21,000 a year of these: the live contact inside a 4 mm safety test socket, seven to a tester. Take z=0 on the panel, in mm, positive outward. The socket's insulating body runs from z=5.5 down to −17.7. Round the contact it has a groove for the test plug's shroud, with its floor at z=−14.5; the post left inside the groove is 5.95 across at the top and 6.3 at the floor. A finger on the face must not reach metal. Behind, the contact stands on a circuit board whose top is at z=−18. The board is 1.6 thick with a 3.5 hole, and an M3 nut on a 0.5 washer clamps it from below and makes the connection. On two of the seven it's a 0.8 ring lug instead. It carries 10 A, and must neither turn when the nut is tightened nor shift when plugs go in and out.

A round part with a bore and a thread, wanted by the thousand, is bar work: free-cutting brass C360, turned, then plated with gold over nickel for a steady contact.

The bore is 4 mm and 18 mm deep. The outside is 4.8 mm, so the post keeps at least 0.57 mm of plastic round it. The tube starts at z = 2.5, 3 mm below the face and out of a finger's reach.

To hold it, the body is moulded round it. A knurled flange of 7.5 mm is buried in the plastic against push, pull and twist. It is wider than the post, so it has to lie below the groove: its top is at −15.3, under 0.8 mm of plastic.

A 6 mm shoulder stands 0.3 mm out of the body and seats on the board, so the nut clamps metal and not plastic. The M3 stud is 4.5 mm long. Its core of about 4.5 mm² carries 10 A at 2.2 A/mm².

The part in FreeCAD (millimetres):

```python
"""Socket tube."""

import FreeCAD as App
import Part
from FreeCAD import Vector

PANEL_Z = 5
STUD_D = 3
BOARD_Z = -13
TUBE_TOP = 2.5
TUBE_BORE = 4
TUBE_D = 4.8
TUBE_DEPTH = 18
TAIL_END = -22.5
KNURL_D, KNURL_TOP, KNURL_END = 7.5, -15.3, -16.5
TUBE_SEAT = BOARD_Z - PANEL_Z
TUBE = [(TUBE_D - 0.2, TUBE_TOP), (TUBE_D, TUBE_TOP - 0.5), (TUBE_D, KNURL_TOP), (KNURL_D, KNURL_TOP), (KNURL_D, KNURL_END),
        (6, KNURL_END), (6, TUBE_SEAT), (STUD_D, TUBE_SEAT), (STUD_D, TAIL_END + 0.4), (STUD_D - 0.8, TAIL_END)]


def turned(*corners):
    """A solid about Z through corners (diameter, z)."""
    points = [Vector(d / 2, 0, z) for d, z in corners]
    profile = Part.Face(Part.makePolygon(points + points[:1]))
    return profile.revolve(Vector(0, 0, 0), Vector(0, 0, 1), 360)


outside = TUBE
bore = TUBE_BORE
depth = TUBE_DEPTH

top, bottom = outside[0][1], outside[-1][1]
hole = [(0, top - depth - 0.3 * bore), (bore, top - depth), (bore, top)]

result = turned(*hole, *outside, (0, bottom))
Part.show(result)
```
